- Fills the gap between the plate group and an end wall of a lead-acid cell's case. It keeps the top 90 mm of the separators' edges in line and stops a strap from turning when its terminal bolt is tightened or loosened.
- Datum: plane of the separators' edges; heights from the packing shims' tops.
- Separators end at -42 mm.
- Packing shims: two upright polypropylene sheets, 2 mm thick and 519 mm tall, inner faces 116.4 mm apart, ending at the datum plane. They can carry this part.
- End wall: 5.3 mm outward at height 0, leaning out 0.5° going up. The wide walls are 131.6 mm apart there, with the same lean.
- Lid's lip: at +83 mm.
- Strap: edge 0.5 mm inward, 116.4 mm long, from -30 to -20 mm; it may rise 10 mm with age. Torque of 10 N m presses either end, 55 mm from centre, with 182 N.
- Poles: stay at least 10 mm inward.
- Acid gel, up to 55 °C. 60,000 a year.

A strap end pushing with 182 N has to reach the case wall through this part. I injection mould it in polypropylene, which stands the acid.

A flat 2 mm sheet, 220 mm high, faces the separators and the strap. Five ribs behind it reach to 0.3 mm from the wall and follow its 0.5° lean, so the depth falls from 5.6 mm at the top to 3.7 mm at the bottom. The outer ribs stand 56 mm from centre, behind the strap's ends, where the load arrives.

A ledge 126 mm wide hangs the shim on the packing shims, whose inner faces are 116.4 mm apart. It projects 6 mm, clear of the poles.

The sheet continues 79 mm above the packing shims' tops, so the lid's lip stops it from riding up by more than 4 mm. Over 35 K the packing shims and the sheet above them grow (519 + 79) x 0.00015 x 35 = 3.1 mm towards the lip, which still leaves 0.9 mm. The case grows too, which only adds room.

Ribs and ledge lie on opposite sides of the flat face. The mould parts there, with 1° of draft both ways.

CAD program (CadQuery, mm):

```python
"""Side shim. It hangs on the packing shims, holds the separators' edges in line and keeps a strap from turning with its bolt.

z = 0 is its top edge, 79 mm above the packing shims' tops. y = 0 is its flat face, 0.1 mm outside the separators' edges; -y points to the end wall.
"""

from math import radians, tan
import cadquery as cq

WIDTH = 206
LID_TOP = 646
CASE_DRAFT = 0.5
LID_H = 21
DRAFT = 1
WALL = 5.8
TONGUE_H = 15
LIP_H = 24
REST_TOP = 20
GROWTH = 10
BAR_H = 12
TUBE_L = 450
FOOT_T = 3
SEP_W = 182
SEP_ABOVE = 12
END_PLAY = 0.1
SHIM_T, SHIM_PLAY, SHIM_RIB, SHIM_PITCH = 2, 0.3, 1.5, 28
SIDE_SHIM_W, SIDE_SHIM_H, LEDGE_W, LEDGE_L = 132, 220, 126, 6
LIP_ROOM = 4  # over the side shims, so that long or warm shims stay clear of the lid's lip
STRAP_T = 10
COMB_ROOM = 12  # over the separators, for the steel comb that backs and cools the welds
SEAM_Z = LID_TOP - LID_H
TUBE_TOP = REST_TOP + FOOT_T + TUBE_L
PLATE_TOP = TUBE_TOP + BAR_H
STRAP_Z = PLATE_TOP + SEP_ABOVE + COMB_ROOM
STRAP_TOP = STRAP_Z + STRAP_T
SHIM_Z = STRAP_TOP + 2 * GROWTH
SIDE_SHIM_X, SIDE_SHIM_Z = SEP_W / 2 + END_PLAY, LID_TOP - LIP_H - LIP_ROOM


def wedge(width, height, top, gap, taper=0):
    """A sheet that hangs from z = 0, flat at y = 0, gap inside the case's outline; its ribs follow the container's taper."""
    thickness = gap - WALL - SHIM_PLAY - (SEAM_Z + TONGUE_H - top) * tan(radians(CASE_DRAFT))
    foot = width / 2 - height * tan(radians(taper))
    sheet = (
        cq.Workplane("XZ")
        .polyline([(-width / 2, 0), (-foot, -height), (foot, -height), (width / 2, 0)])
        .close()
        .extrude(SHIM_T, taper=DRAFT)
    )
    ribs = (
        cq.Workplane("XZ")
        .center(0, -height / 2)
        .rarray(SHIM_PITCH, 1, int(width / SHIM_PITCH) + 1, 1)
        .rect(SHIM_RIB, height - 2 * SHIM_T)
        .extrude(gap, taper=DRAFT)
    )
    case = (
        cq.Workplane("YZ")
        .polyline([
            (-thickness, 0),
            (-2 * gap, 0),
            (-2 * gap, -height),
            (-thickness + height * tan(radians(CASE_DRAFT)), -height),
        ])
        .close()
        .extrude(width, both=True)
    )
    return sheet.union(ribs.cut(case))


sheet = wedge(SIDE_SHIM_W, SIDE_SHIM_H, SIDE_SHIM_Z, WIDTH / 2 - SIDE_SHIM_X, CASE_DRAFT)
ledge = (
    cq.Workplane("ZX")
    .center(SHIM_Z + SHIM_T / 2 - SIDE_SHIM_Z, 0)
    .rect(SHIM_T, LEDGE_W)
    .extrude(LEDGE_L, taper=DRAFT)
)

result = sheet.union(ledge)
```
